This plate closes the column of a pipetting head and holds its piston drive. Datum: x from the middle, y rearward from the column's front, z up from its seats.

- Column: 108 mm gap; seats at x 36 to 54 each side, y 16 to 35; M5 threads at x ±45, y 26. Its top edge is at z 12, where the housing's floor lies.
- Housing: M3 screws at (±25, -12) and (±38, 15).
- Drive axis (0, 8.5): a screw support on top, pilot 22 mm, four M3 on a 28 mm circle. The motor stands above on spacers, M3 on a 31 mm square.
- Underneath: 10 mm spring bushes with 15 mm flanges at (±28, 26.5), their 8 mm rods passing through; 10 mm rest pads at (±18, 42).
- Sensor tube: 4 mm, at (-26, 14.5).

The drive pushes or pulls with up to 820 N. The piston block rises to z -30; leave 20 mm for a finger. 200 a year.

The 820 N thrust acts 7.5 mm in front of the column's seats, so the plate has to be stiff where it overhangs. It is milled from 6061-T6 bar and anodised.

The outline is a cross. A bar 107.6 mm wide drops into the column's gap with 0.2 mm at each side and is held by two sunk M5 screws. A 58 mm tongue runs forward to y -16 for the housing's front screws, and back to y 48 to cover the rest pads.

At 12 mm thick, the plate ends flush with the column, so the housing's floor lies flat on both. Under the motor the tongue is 19 mm thick, which makes that section about (19/12)³ = 4 times as stiff. The thick part stops at y 12, clear of the bush flanges, which begin at y 19. It still leaves 23 mm for a finger.

A 22.1 mm bore locates the screw support. The motor's screws enter from below, in wells that leave 6 mm of metal under their heads. The rods pass through 10.5 mm holes, which also take the bushes.

The part in CadQuery (millimetres):

```python
"""Top plate."""

from math import sqrt
import cadquery as cq

PITCH = {2: 0.4, 2.5: 0.45, 3: 0.5, 4: 0.7, 5: 0.8, 6: 1, 8: 1.25}
CLEAR = {2: 2.4, 2.5: 2.9, 3: 3.4, 4: 4.5, 5: 5.5}
SINK = {2: 4.2, 2.5: 5, 3: 6, 4: 7.5, 5: 9}
SIDES = (-1, 1)


def pairs(x, *ys):
    """Places to the left and right of the middle."""
    return [(s * x, y) for y in ys for s in SIDES]


def row(pitch, count, middle=0):
    return [middle + pitch * (k - (count - 1) / 2) for k in range(count)]


LIFT_RAIL = dict(l=150, w=15, h=10, pitch=40, n=4, m=3, sink=4.5, top=16, gap=4, cw=32, cl=58.8, bx=25, by=25, deep=4)
NEST_Y = -16
SEAT_DEEP = 1
MAST_T = 12
HEAD_BACK = 43
COLUMN_Y = NEST_Y + HEAD_BACK
COLUMN_T = 35
SADDLE_Y = 21
MAST_Y = COLUMN_Y + SADDLE_Y + LIFT_RAIL["top"] - SEAT_DEEP
SENSOR_X = -26
SCREW_Y = 8.5
TOP_T, TOP_W, TOP_BAR_Y, TONGUE_W, TONGUE_Y, TOP_R = 12, 107.6, 10, 58, -16, 5
CHIN_T, CHIN_Y, CHIN_WELL = 7, 12, 6.5  # the tongue is thicker under the motor
TAIL_Y = MAST_Y + MAST_T - COLUMN_Y
TOP_SCREWS = pairs(45, 26)
TOP_SINK = 5.5
MOTOR_PITCH = 31
PILOT_HOLE = 22.1
MOTOR_GRIP = 6
MOTOR_HOLES = pairs(MOTOR_PITCH / 2, *row(MOTOR_PITCH, 2, SCREW_Y))
SUPPORT_W = 28
SUPPORT_TAP = 8
SUPPORT_HOLES = pairs(SUPPORT_W / sqrt(8), *row(SUPPORT_W / sqrt(2), 2, SCREW_Y))
WIRE_AT = (SENSOR_X, 14.5)
WIRE_D = 4.1
HOUSING_SCREWS, HOUSING_TAP = pairs(25, -12) + pairs(38, 15), 7
ROD_HOLE = 10.5
RODS = pairs(28, 26.5)


def core_deep(m, deep):
    return deep + 2 * PITCH[m]


def box(w, y0, y1, z0, z1):
    return cq.Workplane("XY", origin=(0, (y0 + y1) / 2, z0)).rect(w, y1 - y0).extrude(z1 - z0)


# bar and tongue, with rounded inner corners
plate = (
    box(TOP_W, TOP_BAR_Y, COLUMN_T, 0, TOP_T)
    .union(box(TONGUE_W, TONGUE_Y, TAIL_Y, 0, TOP_T))
    .edges("|Z")
    .edges(cq.selectors.BoxSelector((-TONGUE_W / 2 - 1, TONGUE_Y + 1, 0), (TONGUE_W / 2 + 1, TAIL_Y - 1, TOP_T)))
    .fillet(TOP_R)
)

# chin, with wells for the motor screws
plate = plate.union(box(TONGUE_W, TONGUE_Y, CHIN_Y, -CHIN_T, 0)).cut(
    cq.Workplane("XY", origin=(0, 0, -CHIN_T))
    .pushPoints(MOTOR_HOLES)
    .circle(CHIN_WELL / 2)
    .extrude(CHIN_T + TOP_T - MOTOR_GRIP)
)

# holes from the top face
plate = (
    plate.copyWorkplane(cq.Workplane("XY", origin=(0, 0, TOP_T)))
    .pushPoints([(0, SCREW_Y)])
    .hole(PILOT_HOLE)
    .pushPoints(MOTOR_HOLES)
    .hole(CLEAR[3])
    .pushPoints(RODS)
    .hole(ROD_HOLE)
    .pushPoints([WIRE_AT])
    .hole(WIRE_D)
    .pushPoints(TOP_SCREWS)
    .cboreHole(CLEAR[5], SINK[5], TOP_SINK)
    .pushPoints(SUPPORT_HOLES)
    .cboreHole(3 - PITCH[3], 3, SUPPORT_TAP, core_deep(3, SUPPORT_TAP))
    .pushPoints(HOUSING_SCREWS)
    .cboreHole(3 - PITCH[3], 3, HOUSING_TAP, core_deep(3, HOUSING_TAP))
)

result = plate
```
